One of these sits on each end of a servo motor's stator and carries the end turns of twelve coils. Heights are from the teeth's end face, positions from the shaft axis. The teeth are 6.5 mm wide, 30° apart, round a 50 mm bore. Slot linings 0.25 thick stand 3 proud beside them. The steel offers six 1.6 mm holes at radius 37.3, every 60°, in line with every second tooth. The room around is 77 mm across at height 3, narrows by 1.5° a side and is 15.1 high. Each coil has 44 turns of 0.81 mm wire in five layers of up to ten rows, from radius 35.7 in to 28.3. A winding needle 1.8 wide passes between neighbouring teeth. At one end, each tooth needs two 1 mm terminal pins at radius 26.5, 2.15 either side of its middle, and a 73.6 mm circuit board rests at 13. Wire tension pulls inward, and the winding may reach 140 °C on a 680 V link. That makes 20,000 a year.

Glass-filled PPS stays stiff at 140 °C and insulates, and moulding makes all twelve saddles, the outer wall and the pegs in one ring. The same ring serves both ends, so one mould is enough.

Each foot is 3.1 mm high, just over the slot linings. Above it a half-round saddle of 3.5 mm radius takes the wire from one side of the tooth to the other without a sharp bend. A 1 mm cheek, 10.7 wide, stops the turns from sliding into the bore; neighbouring cheeks leave 2.66 mm for the needle. The cheek's post holds the two terminal holes, 4 mm deep.

The wall is 76.3 mm outside, 14.6 high and drafted by 1.5° like the room around it. Six ledges at 13 mm carry the board. Six pegs of 1.66 mm press into the 1.6 mm holes and hold the ring while it is wound. Pockets under the saddles thin them to between 0.8 and 1.6 mm. The foot of the post stays solid, 3.9 mm thick up to the pocket, and sets the cooling time.

CAD program (CadQuery, mm):

```python
"""Coil former. One ring for each end of the stack: its wall stands on the yoke behind the liners, and six pegs are pressed into the sheets."""

import math
import cadquery as cq

CORE_DRAFT = 1.5
LEAD_IN = 0.3
TEETH = 12
BORE = 50
TOOTH = 6.5
SLOT_OUT = 37.1
LINER = 0.25
LINER_PROUD = 3
FORMER_PLAY, FORMER_DRAFT, FORMER_OUT, FORMER_HIGH, LEDGE_HIGH, LEDGE = 0.1, 0.5, 76.3, 14.6, 13, 0.6
FORMER_FOOT = LINER_PROUD + FORMER_PLAY
CHEEK, CHEEK_WIDE, CHEEK_HIGH = 1, 10.7, 9.6  # neighbouring cheeks leave 2.66 for the winding needle, which is 1.8 wide
PEG, PEG_FIT, PEG_LONG, PEG_R, PEGS = 1.6, 0.06, 3, 37.3, 6
TERMINAL = 1
TERMINAL_DEEP = 4
TERMINAL_FIT = 0.01
TERMINAL_X = 26.5
TERMINAL_Y = 2.15
ENAMELLED = 0.81
ROW_PITCH = 0.82
FIRST_ROW = 35.7
ROWS = 10
LAST_ROW = FIRST_ROW - (ROWS - 1) * ROW_PITCH


def polar(r, angle):
    return r * math.cos(math.radians(angle)), r * math.sin(math.radians(angle))


def lean(depth, angle):
    return depth * math.tan(math.radians(angle))


PEG_SPOTS = [polar(PEG_R, 360 / PEGS * k) for k in range(PEGS)]


def mirrored(corners):
    """Corners mirrored in the x axis, in the order in which an outline comes back through them."""
    return [(x, -y) for x, y in reversed(corners)]


SADDLE_CORE = (32.2, 6.4, 4.2, 5)  # middle, length, width and depth of the pocket under a saddle


def former_tooth():
    """A foot on the tooth's end between the liners, a saddle for the end turns, and a cheek with the holes for two terminals."""
    inner, saddle, wall = BORE / 2 + FORMER_PLAY, TOOTH / 2 + LINER, SLOT_OUT + 0.4
    cheek = [(inner, -CHEEK_WIDE / 2), (inner + CHEEK, -CHEEK_WIDE / 2)]
    foot = [*cheek, (inner + CHEEK, FORMER_PLAY - TOOTH / 2), (wall, FORMER_PLAY - TOOTH / 2)]
    post = [*cheek, (inner + CHEEK, -saddle), (LAST_ROW - ENAMELLED / 2 - 0.02, -saddle)]
    middle, long, wide, deep = SADDLE_CORE

    # the foot's underside, drawn in by the draft on every side
    draft = lean(FORMER_FOOT, FORMER_DRAFT)
    sole = [(foot[0][0] + draft, foot[0][1] + draft)] + [(x - draft, y + draft) for x, y in foot[1:]]

    tooth = (
        cq.Workplane("XY")
        .polyline([*sole, *mirrored(sole)])
        .close()
        .workplane(offset=FORMER_FOOT)
        .polyline([*foot, *mirrored(foot)])
        .close()
        .loft()
    )
    upper = (
        cq.Workplane("XY", origin=(0, 0, FORMER_FOOT))
        .polyline([*post, *mirrored(post)])
        .close()
        .extrude(CHEEK_HIGH - FORMER_FOOT, taper=FORMER_DRAFT)
    )
    r = saddle - 0.02
    arch = (
        cq.Workplane("YZ", origin=(inner + 2 * CHEEK, 0, FORMER_FOOT))
        .moveTo(-r, 0)
        .threePointArc((0, r), (r, 0))
        .close()
        .extrude(wall - inner - 2 * CHEEK)
    )
    pocket = (
        cq.Workplane("XY", origin=(middle, 0, 0))
        .placeSketch(cq.Sketch().rect(long, wide).vertices().fillet(1))
        .extrude(deep, taper=3)
    )
    terminals = (
        cq.Workplane("XY", origin=(TERMINAL_X, 0, CHEEK_HIGH))
        .pushPoints([(0, -TERMINAL_Y), (0, TERMINAL_Y)])
        .circle((TERMINAL - TERMINAL_FIT) / 2)
        .extrude(-TERMINAL_DEEP)
    )
    return tooth.union(upper).union(arch).cut(pocket).cut(terminals)


tooth, outer, behind, over = former_tooth(), FORMER_OUT / 2, SLOT_OUT + FORMER_PLAY + 0.03, SLOT_OUT - LINER
low, high, peg = lean(FORMER_FOOT, FORMER_DRAFT), FORMER_HIGH - FORMER_FOOT, (PEG + PEG_FIT) / 2
stud = (
    cq.Workplane("XZ")
    .polyline([(0, 0), (peg, 0), (peg, 0.5 - PEG_LONG), (peg - LEAD_IN, -PEG_LONG), (0, -PEG_LONG)])
    .close()
    .revolve(360, (0, 0), (0, 1))
)
former = (
    cq.Workplane("XZ")
    .polyline([
        (behind + low, 0),
        (outer - low / 2, 0),
        (outer, FORMER_FOOT),
        (outer - lean(high, CORE_DRAFT), FORMER_HIGH),
        (over + lean(high, FORMER_DRAFT), FORMER_HIGH),
        (over, FORMER_FOOT),
        (behind, FORMER_FOOT),
    ])
    .close()
    .revolve(360, (0, 0), (0, 1))
)
for k in range(TEETH):
    former = former.union(tooth.rotate((0, 0, 0), (0, 0, 1), 360 / TEETH * k))
for x, y in PEG_SPOTS:
    former = former.union(stud.translate((x, y, 0)))
ledges = (  # ledges for the board
    cq.Workplane("XY", origin=(0, 0, FORMER_FOOT + 1))
    .polarArray(over, 0, 360, PEGS)
    .rect(2 * LEDGE, 2)
    .extrude(LEDGE_HIGH - FORMER_FOOT - 1, taper=FORMER_DRAFT)
)
former = former.union(ledges)

result = former
```
